The control units of a small driverless vehicle, about 4 kg, should be mounted and wired on a bench and then lowered as one into its tail bay, 566 mm wide and 280 mm long, through an opening 514 mm wide. From the bay's centre (x across, y rearward) they are two motor drivers at (85, -51) and (180, -51) with M4 screws 122 mm apart, a radio at (-200, -46) with 92 mm, fuse holders at (195, 74) and (230, 62) with 72 mm, a rail at (-36, 74) with 394 mm across, and a 170 x 100 mm circuit board at (-70, -51) on six M3 standoffs, which stand at (±80, ±45), (-20, -45) and (0, 45) from the board's centre. Bolt ends stand up to 14 mm above the bay's floor, the vehicle shakes on floor joints, and 40 are needed a year.

A single flat plate lets the electrician work at a bench and leaves its corner screws and the incoming cables for the bay. It measures 500 x 256 mm, so it drops in with about 12 mm to spare at front and back and 7 mm at each side of the opening.

It is zinc-plated S235, 4 mm thick. That gives an M4 screw more than five threads, so the units screw straight into the plate and need no nuts behind it. It weighs 4 kg, about as much as what it carries, and stays stiff between its corners when the vehicle shakes.

The laser cuts the outline, and drilling and tapping finish the holes: twelve for M4, drilled 3.3 mm, and six for M3, drilled 2.5 mm. The model draws these at the threads' outside diameters, 4 and 3 mm, which are not drill sizes. Four 6.6 mm holes at (±238, ±116) take M6 screws, which pass through spacers that lift the plate over the bolt ends.

The model, in build123d:

```python
"""Control plate. y counts from the vehicle's zero, so the bay's centre lies at x = 0, y = 1186; the underside is at z = 0."""

from build123d import *

CONTROL = (500, 256)
CONTROL_Y = 1186
CONTROL_T = 4
CONTROL_BOLTS = [(x, CONTROL_Y + y) for x in (-238, 238) for y in (-116, 116)]
DRIVER_AT = [(85, 1135), (180, 1135)]
DRIVER_HOLES = 122
BOARD_AT = (-70, 1135)
BOARD_HOLES = [(-80, -45), (-20, -45), (80, -45), (-80, 45), (0, 45), (80, 45)]
RADIO_AT = (-200, 1140)
RADIO_HOLES = 92
FUSE_AT = (195, 1260)
CHARGE_FUSE_AT = (230, 1248)
FUSE_HOLES = 72
DIN_X = -36
DIN_Y = 1260
DIN_SCREWS = 394
CLEAR = {3: 3.4, 4: 4.5, 5: 5.5, 6: 6.6, 8: 9, 10: 11}


def rounded(length, width, radius, at=(0, 0)):
    with BuildSketch() as sketch:
        with Locations(at):
            RectangleRounded(length, width, radius)
    return sketch.sketch


def holes(diameter, points, face=Location(), depth=None):
    """Holes into a face of the part that is being built."""
    with Locations(*[face * Pos(*p) for p in points]):
        Hole(diameter / 2, depth)


def flat(sketch, thickness, *drilled):
    """A plate with through holes, given as (diameter, points)."""
    with BuildPart() as plate:
        extrude(sketch, thickness)
        for diameter, points in drilled:
            holes(diameter, points)
    return plate.part


def ears(at, pitch):
    return [(at[0], at[1] + hand * pitch / 2) for hand in (-1, 1)]


UNIT_SCREWS = [p for at in DRIVER_AT for p in ears(at, DRIVER_HOLES)] + ears(RADIO_AT, RADIO_HOLES) + ears(FUSE_AT, FUSE_HOLES) + ears(CHARGE_FUSE_AT, FUSE_HOLES)
DIN_FIXINGS = [(DIN_X + hand * DIN_SCREWS / 2, DIN_Y) for hand in (-1, 1)]
BOARD_FIXINGS = [(BOARD_AT[0] + x, BOARD_AT[1] + y) for x, y in BOARD_HOLES]

result = flat(rounded(*CONTROL, 6, (0, CONTROL_Y)), CONTROL_T, (CLEAR[6], CONTROL_BOLTS), (4, UNIT_SCREWS + DIN_FIXINGS), (3, BOARD_FIXINGS))
```
